On top of a robot's upper arm the customer plugs in gripper signals and air. This part carries those connections on a plastic cover. Positions are from the elbow axis.
- Cover: M3 inserts at (−35, −39), (−33, 2), (31.5, −25.5), (31.5, −43.5). The panel's seat on it is rounded to 58.5 mm radius about x 3, and has a curved slot, 12 mm wide, under the air ports.
- Signal connector at (7, −34): body 24 mm, four M3 on a 28 square, 3.5 mm deep.
- Earth wire: M3 at (−8.3, −27.8), from below.
- Push button at (−20.5, −39): 10 mm thread.
- Air: four M5 ports on a 44.5 mm radius, at 167.5° and every 17° on. Fittings with 3.4 mm threads screw in from both above and below.
- Hands and plugs knock it daily. It must conduct to earth.
- 800 a year.

Plugs and air fittings get pulled about, and M5 threads in the plastic cover wouldn't last, so the panel is metal: 6061, milled, tumbled and painted with the contact places masked.

Four millimetres is enough for the connector's M3 threads. It isn't for the air ports, where two 3.4 mm threads meet in one hole. Instead of thickening the whole panel I leave a curved rib, 10 mm wide and 4 deep, under the four ports. Each hole is then 7.6 mm long and the fittings stay 0.8 apart.

On top each port has a 10.5 mm face sunk 0.4 mm, so seals sit on a clean milled ring. A 6 mm wide groove joins them.

The outline is an L round connector, button and ports, following the seat's edge at 59 mm radius, so that it stands 0.5 mm over it. Its upper edge is chamfered by 0.5 for the hands. Connector and button holes have 0.5 and 0.2 mm of play.

CAD program (CadQuery, mm):

```python
"""User panel."""

import math
import cadquery as cq


def polar(radius, angle, centre=(0, 0)):
    return centre[0] + radius * math.cos(math.radians(angle)), centre[1] + radius * math.sin(math.radians(angle))


def grid(x, y, centre=(0, 0)):
    return [(centre[0] + i * x / 2, centre[1] + j * y / 2) for i, j in ((-1, -1), (1, -1), (1, 1), (-1, 1))]


CLEAR = {3: 3.4, 4: 4.5, 5: 5.5, 6: 6.6, 8: 9, 10: 11}
FINE_D = 10
LEAD_IN = 0.5
PANEL_THICK = 4
PANEL_RING = (3, 59, 238, 47)
PANEL_CORNERS = [(36, -57, 17), (36, -12, 9), (-26, -12, 15), (-32, 21, 12), (-52, 21, 6)]  # x, y, radius
PANEL_HOLES = [(-35, -39), (-33, 2), (31.5, -25.5), (31.5, -43.5)]
PORT_CIRCLE, PORT_FIRST, PORT_STEP, PORT_FACE_D, PORT_WAIST, PORT_FACE, PORT_RIB, PORT_RIB_WIDTH = 44.5, 167.5, 17, 10.5, 6, 0.4, 4, 10
PORTS = [polar(PORT_CIRCLE, PORT_FIRST + PORT_STEP * k) for k in range(4)]
USER_SOCKET_AT, BUTTON_AT = (7, -34), (-20.5, -39)
USER_PITCH = 28
USER_BODY_D = 24
USER_HOLE, BUTTON_HOLE = USER_BODY_D + 0.5, FINE_D + 0.2
PANEL_EARTH_AT = polar(16.5, 158, USER_SOCKET_AT)  # under the connector's flange


def oval(x0, r0, x1, r1):
    """Two circles on the x axis and the tangents between them."""
    angle = 90 - math.degrees(math.asin((r0 - r1) / (x1 - x0)))
    a, b, c, d = polar(r0, angle, (x0, 0)), polar(r0, -angle, (x0, 0)), polar(r1, -angle, (x1, 0)), polar(r1, angle, (x1, 0))
    return (
        cq.Workplane("XY")
        .moveTo(*a)
        .threePointArc((x0 - r0, 0), b)
        .lineTo(*c)
        .threePointArc((x1 + r1, 0), d)
        .close()
    )


def panel_plate():
    plate = (
        cq.Workplane("XY")
        .polyline([c[:2] for c in PANEL_CORNERS[1:4]] + [(-70, PANEL_CORNERS[4][1]), (-70, -70), (PANEL_CORNERS[0][0], -70)])
        .close()
        .extrude(PANEL_THICK)
        .intersect(oval(*PANEL_RING).extrude(PANEL_THICK))
    )
    for x, y, radius in PANEL_CORNERS:
        corner = cq.selectors.NearestToPointSelector((x, y, PANEL_THICK / 2))
        plate = plate.edges("|Z").edges(corner).fillet(radius)
    return plate


def port_slot(width, z):
    last = PORT_FIRST + 3 * PORT_STEP
    middle = (PORT_FIRST + last) / 2
    outer, inner = PORT_CIRCLE + width / 2, PORT_CIRCLE - width / 2
    return (
        cq.Workplane("XY", origin=(0, 0, z))
        .moveTo(*polar(outer, PORT_FIRST))
        .threePointArc(polar(outer, middle), polar(outer, last))
        .threePointArc(polar(width / 2, last + 90, PORTS[-1]), polar(inner, last))
        .threePointArc(polar(inner, middle), polar(inner, PORT_FIRST))
        .threePointArc(polar(width / 2, PORT_FIRST - 90, PORTS[0]), polar(outer, PORT_FIRST))
        .close()
    )


panel = (
    panel_plate()
    .faces(">Z").edges().chamfer(LEAD_IN)
    .union(port_slot(PORT_RIB_WIDTH, 0).extrude(-PORT_RIB))
    .cut(port_slot(PORT_WAIST, PANEL_THICK).extrude(-PORT_FACE))
)
panel = (
    panel.faces(">Z").workplane(origin=(0, 0, PANEL_THICK))
    .pushPoints(PORTS).cboreHole(5, PORT_FACE_D, PORT_FACE)
    .pushPoints(PANEL_HOLES).hole(CLEAR[3])
    .pushPoints([BUTTON_AT]).hole(BUTTON_HOLE)
    .pushPoints([USER_SOCKET_AT]).hole(USER_HOLE)
    .pushPoints(grid(USER_PITCH, USER_PITCH, USER_SOCKET_AT) + [PANEL_EARTH_AT]).hole(3)
)

result = panel
```
